The lifting handle of a pool robot folds about a level axis. At its left end it must also swing sideways by 7.8° either way. This part joins the left arm to the body and allows both movements.

Distances run outward along the level axis, from a fixed upright peg:
- Peg: 9.0 mm across where it enters from above, narrowing by 0.6° a side to 4.5 mm below the axis, then a 2 mm conical tip.
- A ledge 8 mm below the axis and a rib 8.5 mm above it, near the peg.
- Body wall from 20 to 23 mm, with an opening 15.7 mm high and 25 mm wide. The piece is pushed in through it from outside, before the peg comes down from above.
- Arm: bore 15.4 mm at 31.5 mm, narrowing to 15.2 mm at 45 mm, then 9.8 mm to its outer face at 52 mm. It must turn freely once it is secured, and come off with a screwdriver.

Lifting the robot full of water puts 135 N on this arm. Wet, unlubricated, chlorinated. 12,000 a year.

Two wet pivots without grease call for acetal, and the piece is injection moulded as one stud with a cross hole.

The inner end is a block, 18 mm wide and 15.5 mm high, that fits between ledge and rib. With its draft the neck grows to 15.8 mm at its root inside the block, 0.1 mm too high to pass the opening on the way in. So block and root are flattened above and below, which leaves 0.2 mm to pass. The flats have only 0.25° of draft, enough for acetal over so short a length, and run out in the neck 16 mm from the peg, before the wall. The peg stands in it with 0.4 mm of play, in a hole that tapers like the peg. This is the sideways pivot.

From there a round neck runs out through the wall. It is about 15.2 mm thick there, so it bears on the opening's edge when the robot is lifted, and has room to swing. The arm pulls some 15 mm outside the wall: 135 × 15 / 300 = 7 MPa in the hollow neck, far below what acetal bears.

At 44.7 mm the neck steps down to a 9.5 mm spigot that ends at 52.3 mm. The arm's seat is 0.6 mm shorter than this spigot, so a washer under a 4.2 mm screw clamps the stud and leaves the arm free.

A bore of 9.6 mm from the inner end keeps the walls even and meets the screw's hole.

The model, in build123d:

```python
"""Handle swivel."""

import functools
import math
from build123d import *

UP = (0, 0, 1)
DOWN = (0, 0, -1)
DRAFT = 0.6  # the least draft of a moulded face, but for the swivel's flats, in degrees
SLOPE = math.tan(math.radians(DRAFT))
LARGE_PILOT = 3.3
SWIVEL_X = 186
PEG_D = 9
NECK_D = 15
SPIGOT_D = 9.5
STUD_SHOULDER = 231
STUD_END = 238
STUD_PLAY = 0.3


def facing(at, way):
    """A work plane whose x lies level."""
    return Plane(at, x_dir=(0, 1, 0) if abs(way[0]) > 0.9 else (1, 0, 0), z_dir=way)


def peg(at, way, d, length, draft=DRAFT, mode=Mode.ADD):
    """A round boss that starts d across and narrows by its draft."""
    with Locations(facing(at, way)):
        foot = (Align.CENTER, Align.CENTER, Align.MIN)
        if draft:
            Cone(d / 2, d / 2 - length * math.tan(math.radians(draft)), length, align=foot, mode=mode)
        else:
            Cylinder(d / 2, length, align=foot, mode=mode)


def hole(at, way, d, length, draft=0):
    peg(at, way, d, length, draft, Mode.SUBTRACT)


def pilot(at, way, d, length):
    """The tapered hole in which a screw forms its thread; it is d across some 6 deep."""
    hole(at, way, d + 12 * SLOPE, length, DRAFT)


def drafted(outline, at, way, length, angle=DRAFT, mode=Mode.ADD):
    """An outline set down at a point and drawn out along way; it narrows by its draft."""
    with BuildPart() as feature:
        extrude(outline, length, dir=UP)
        if angle:
            draft(feature.faces().sort_by(Axis.Z)[1:-1], Plane.XY, angle)
    add(feature.part.moved(Location(facing(at, way))), mode=mode)


def pad(at, way, w, h, length, r=0, draft=DRAFT, mode=Mode.ADD):
    """A rib or block, w by h with corners r, that narrows by its draft."""
    with BuildSketch() as outline:
        RectangleRounded(w, h, r) if r else Rectangle(w, h)
    drafted(outline.sketch, at, way, length, draft, mode)


def stud(start, shoulder, end):
    """The neck and spigot on which an arm sits, with the screw's pilot hole in the outer end."""
    peg((start, 0, 0), (1, 0, 0), NECK_D - 0.3 + 2 * SLOPE * (shoulder - start), shoulder - start)
    peg((shoulder, 0, 0), (1, 0, 0), SPIGOT_D, end - shoulder)
    pilot((end, 0, 0), (-1, 0, 0), LARGE_PILOT, 14)


def swivel_hole():
    with BuildPart() as part:
        peg((SWIVEL_X, 0, 2 * NECK_D), DOWN, PEG_D + 0.9, 2.6 * NECK_D)
    return part.part


@functools.cache
def make_handle_swivel():
    """The left stud, which turns on the upright peg. x runs outward from the robot's middle, so the peg stands at x = SWIVEL_X; the level axis is at z = 0, and z points up."""
    start = SWIVEL_X - 7
    with BuildPart() as part:
        stud(start, STUD_SHOULDER - STUD_PLAY, STUD_END + STUD_PLAY)
        pad((start, 0, 0), (1, 0, 0), 18, NECK_D + 0.8, 14, 5)
        # Flats above and below let block and neck pass the opening; with their small draft they run out before the wall, without an undercut
        pad((start, 0, 0), (1, 0, 0), 20, NECK_D + 0.5, 60, draft=0.25, mode=Mode.INTERSECT)
        hole((start, 0, 0), (1, 0, 0), 9.6, STUD_SHOULDER - 4 - start, DRAFT)
        add(swivel_hole(), mode=Mode.SUBTRACT)
    return part.part


result = make_handle_swivel()
```
